- One layer of a servo motor's rotor core, which carries ten surface magnets and passes their torque to the shaft, 7.16 N m at peak.
- Shaft: knurled seat, 22.08 mm across.
- Magnets: arcs of 32.6° at 36° pitch, inner radius 17.43 mm, bonded on. They must be spaced evenly without a fixture.
- The rotor has two cores, each 22 mm long and of 44 layers, turned 3° to each other. A fixture must be able to set this angle while they are pressed on.
- End rings lie against the cores; they have 2.5 mm holes at radius 15.5 mm, every 36° from a magnet's middle.
- Layers must hold together as a core before pressing.
- 5.28 million a year; 6000 rpm.

Over five million a year means a progressive die, and 0.5 mm M400-50A gives 22 mm in 44 layers.

The sheet is a 34.8 mm disc with a 22 mm bore, a 0.08 mm press on the knurl. Ten ribs on the rim, 0.8 mm wide and 0.5 mm high, stand in the gaps between magnets. Each gap is about 1 mm, so a magnet finds its place to about 0.1 mm.

Five 3 mm holes at radius 14.1 mm take the fixture's pins that set the 3°. They lie under magnet middles, where the flux divides to either side and the ring behind carries least of it.

Five half-sheared dimples, 1.2 mm across, lock each sheet to the next. They lie at radius 15.5 mm under the other five magnets, so those that stand out of the last sheet drop into the end ring's holes.

The part in build123d (millimetres):

```python
"""Rotor sheet. Ribs on the rim space the magnets; the holes take the pins that set the stagger; a core's last dimples stand in the balance ring's holes"""

import math
from build123d import *

SHEET_T = 0.5
DIMPLE_D = 1.2
DIMPLE_H = 0.25
POLES = 10
CORE_D = 34.8
CORE_BORE = 22
CORE_RIB = (0.8, 0.5)
STACK_HOLES = (14.1, 3, 5)
BALANCE_HOLES = (15.5, 2.5, 10)


def turned(point, angle):
    """A point, with whatever follows its x and y, turned about the axis."""
    c, s = round(math.cos(math.radians(angle)), 12), round(math.sin(math.radians(angle)), 12)
    return (point[0] * c - point[1] * s, point[0] * s + point[1] * c, *point[2:])


def polar(radius, angle):
    return turned((radius, 0), angle)


UP = (Align.CENTER, Align.CENTER, Align.MIN)


def half_shear(places):
    """The metal that the dimples at these places move up through a sheet."""
    with BuildPart() as dimples:
        with Locations(places):
            Cylinder(DIMPLE_D / 2, DIMPLE_H, align=UP)
    return dimples.part


ROTOR_DIMPLES = [polar(BALANCE_HOLES[0], 360 / POLES * k) for k in range(1, POLES, 2)]

with BuildPart() as sheet:
    with BuildSketch():
        Circle(CORE_D / 2)
        with PolarLocations(CORE_D / 2, POLES, 180 / POLES):
            Rectangle(2 * CORE_RIB[1], CORE_RIB[0])
    extrude(amount=SHEET_T)
    Hole(CORE_BORE / 2)
    with PolarLocations(STACK_HOLES[0], STACK_HOLES[2]):
        Hole(STACK_HOLES[1] / 2)
    add(half_shear(ROTOR_DIMPLES), mode=Mode.SUBTRACT)
    with Locations((0, 0, SHEET_T)):
        add(half_shear(ROTOR_DIMPLES))

result = sheet.part
```
